On the index edge of the hand, this wheel resists finger bending and passes the movement on to a rubber loop.

Heights are from its underside:
- meshes with a 22-tooth gear, module 1.25, 20°, unshifted, 31.4 mm away along +X; 28 teeth here, one pointing to +X
- its centre is held by a fixed round peg of 7.5 mm; a fixed rib from above, 2.4 wide, reaches 5 mm out along +X and down to 6.4 mm
- the rib's bar lies at 9.1 mm
- a bearing disc is glued below: rim of mean radius 14.5, 1 mm wide, 1.2 mm up into the wheel, with a 3 mm gap at +X
- loop cord 1.6 mm, centre at radius 15.3 and 5.7 mm up; it may slant down toward the teeth
- return torque about 23 N mm at 49°
- a softer and a stiffer version must fit the same place; 100 a year

The torque asks for a strip 1.2 mm thick, 8 high and 150 mm long: 3,500 x 1.15 x 0.86 / 150 = 23 N mm. That fits as a spiral inside a 25 mm bore, so the spring is printed in one with ring and hub. Plain bending gives 12 MPa at the stop, and touching coils raise it. In PLA that is moderate, and printing flat keeps the bending along the layers.

The hub has a round bore and a notch 1.8 mm deep in its top for the rib. Only about 1.1 mm of wall surrounds the bore, so I start the spiral a quarter turn on, which puts the notch where the hub is thickest.

Teeth are about 4 mm high at the root and fall to 3 mm at their tips, so that the cord passes over them. The grooved rim ends at 8.5 mm, 0.6 below the bar. For other levels only the strip's thickness changes; its pitch stays.

The part in FreeCAD (millimetres):

```python
"""Large hand wheel. Its spiral starts a quarter turn on, so that the notch lies where the hub is thickest."""

import math
import FreeCAD as App
import Part
from FreeCAD import Vector

KEY_PLAY = 0.15  # keyed, glued and staked fits, a side
END_PLAY = 0.2
LIFT = 0.4  # gap under every wheel
EASE = 0.3
PRESSURE_ANGLE = 20
FINE_MODULE = 1.25
FINE_FACE = 4.5
FINE_ADDENDUM, FINE_THIN = 1.05, 0.04  # contact ratio 1.56, and 1.28 with all the play of both journals
FINE_CROWN = (0.5, 1.5)
KNUCKLE = 28
RIM = 15.7  # outer radius
BORE = 12.5  # inner radius
RIM_HIGH, GROOVE_STEP, GROOVE_WIDE, GROOVE_DEEP = 4, 0.4, 2.4, 1.5
SPIRAL_KNUCKLE = (5, 1.2, 0.6, 8, 1)  # 150 mm, 9 MPa with the fingers bent 70, and 15 at the stop
GAP_END, STRIP_LEAST = 0.6, 0.8
LEVELS, LEVEL = {1: 0.8, 2: 1, 3: 1.1}, 2  # multiples of the strip's thickness: levels 1 and 3 give a half and four thirds of the torque
COLLAR_POST = 7.5  # the guides' journal
GUIDE = 14.5  # mean radius of the rim
GUIDE_WALL = 1
GUIDE_IN = 1.2
GUIDE_KEY = 3
GLUE_ROOM = 0.6
LINK_Z = 9.5
DOG_WIDE, DOG_DEEP = 2.4, 1.8  # a rib under the link keys the large hub


def polar(radius, angle):
    return Vector(radius * math.cos(math.radians(angle)), radius * math.sin(math.radians(angle)), 0)


def toothed(count, module, shift, addendum, thin=0):
    """A wheel's outline, with involute flanks as arcs and a tooth at +X."""
    pressure, pitch = math.radians(PRESSURE_ANGLE), module * count / 2
    radii = [pitch + module * (shift - 1.25), pitch + module * (shift - 0.1), pitch + module * (shift + addendum)]
    slopes = [math.acos(min(pitch * math.cos(pressure) / r, 1)) for r in radii]
    base = (math.pi / 2 + 2 * shift * math.tan(pressure) - thin / module) / count + math.tan(pressure) - pressure
    flank = [(r, math.degrees(base - math.tan(a) + a)) for r, a in zip(radii, slopes)]
    edges = []
    for k in range(count):
        angle, following = 360 * k / count, 360 * (k + 1) / count
        rise, fall = ([polar(r, angle + side * half) for r, half in flank] for side in (-1, 1))
        edges += [
            Part.Arc(*rise).toShape(),
            Part.LineSegment(rise[-1], fall[-1]).toShape(),
            Part.Arc(*fall[::-1]).toShape(),
            Part.Arc(fall[0], polar(radii[0], (angle + following) / 2), polar(radii[0], following - flank[0][1])).toShape(),
        ]
    return Part.Face(Part.Wire(edges))


def turned(points):
    """A solid of revolution about Z, from the radius and height of its profile's corners."""
    corners = [Vector(r, 0, z) for r, z in points]
    profile = Part.Face(Part.makePolygon(corners + corners[:1]))
    return profile.revolve(Vector(0, 0, 0), Vector(0, 0, 1), 360)


def levelled(hub, strip, gap, height, hand):
    """A spiral of the fitted level: the pitch stays, and the strip changes."""
    fitted = max(strip * LEVELS[LEVEL], STRIP_LEAST)
    return hub, fitted, gap + strip - fitted, height, hand


def spiral_gap(bore, hub, strip, gap, height, hand, turn=0):
    """The slit that frees a wheel's strip. It starts at the angle turn, and runs out in a round end at hub and ring."""
    pitch, outer, tip = strip + gap, bore - 0.15, min(gap, GAP_END)
    turns = (outer - hub + gap - 2 * tip) / pitch
    steps = 2 * math.ceil(turns * 6)
    walls = [[polar(min(max(start + pitch * turns * k / steps, hub), outer), turn + hand * 360 * turns * k / steps) for k in range(steps + 1)]
             for start in (hub + tip - gap, hub + tip)]
    sides = [[Part.Arc(*wall[k:k + 3]).toShape() for k in range(0, steps, 2)] for wall in walls]
    ends = []
    for end, angle in ((0, -90), (-1, 360 * turns + 90)):
        inside, outside = walls[0][end], walls[1][end]
        middle = (inside + outside) * 0.5 + polar(tip / 2, turn + hand * angle)
        ends.append(Part.Arc(inside, middle, outside).toShape())
    outline = Part.Wire(sides[0] + [ends[1]] + sides[1][::-1] + [ends[0]])
    return Part.Face(outline).extrude(Vector(0, 0, height))


def dog(grow=0):
    """The rib under the centre link, from its floor upward."""
    wide = DOG_WIDE + 2 * grow
    high = LINK_Z - LIFT - SPIRAL_KNUCKLE[3] + DOG_DEEP - END_PLAY
    return Part.makeBox(SPIRAL_KNUCKLE[0] + grow, wide, high, Vector(0, -wide / 2, 0))


def knuckle_socket():
    """A round bore for the knuckle peg, and a notch in its top for the link's rib."""
    room = Part.makeCylinder(COLLAR_POST / 2 + KEY_PLAY, LINK_Z)
    return room.fuse(dog(KEY_PLAY).translated(Vector(0, 0, SPIRAL_KNUCKLE[3] - DOG_DEEP))).removeSplitter()


def guide_groove():
    """The groove for a ring guide's rim, with room above the rim for spare glue. The gap at +X clocks it."""
    high, key = GUIDE_IN + GLUE_ROOM, GUIDE_KEY - 2 * KEY_PLAY
    room = Part.makeCylinder(GUIDE + GUIDE_WALL / 2 + KEY_PLAY, high)
    room = room.cut(Part.makeCylinder(GUIDE - GUIDE_WALL / 2 - KEY_PLAY, high))
    return room.cut(Part.makeBox(2 * GUIDE, key, high, Vector(0, -key / 2, 0)))


def spur_wheel(teeth, face, crown, spiral, socket, groove):
    """Teeth that fall toward their tips, a grooved rim above them, and the spiral and hub inside."""
    floor, top = face + GROOVE_STEP, face + RIM_HIGH
    tip = max(corner.Point.Length for corner in teeth.Vertexes) + 0.1
    wheel = teeth.extrude(Vector(0, 0, face))
    wheel = wheel.cut(turned([(RIM, face - crown[0]), (tip, face - crown[1]), (tip, top), (RIM, top)]))
    wheel = wheel.fuse(turned([
        (0, face), (RIM, face), (RIM, floor), (RIM - GROOVE_DEEP, floor),
        (RIM - GROOVE_DEEP, floor + GROOVE_WIDE - GROOVE_DEEP), (RIM, floor + GROOVE_WIDE),
        (RIM, top - EASE), (RIM - EASE, top), (BORE + EASE, top), (BORE, top - EASE),
        (BORE, spiral[3]), (0, spiral[3]),
    ])).removeSplitter()
    wheel = wheel.cut(spiral_gap(BORE, *spiral))
    return wheel.cut(socket).cut(groove)


teeth = toothed(KNUCKLE, FINE_MODULE, 0, FINE_ADDENDUM, FINE_THIN)

result = spur_wheel(teeth, FINE_FACE, FINE_CROWN, (*levelled(*SPIRAL_KNUCKLE), 90), knuckle_socket(), guide_groove())
Part.show(result)
```
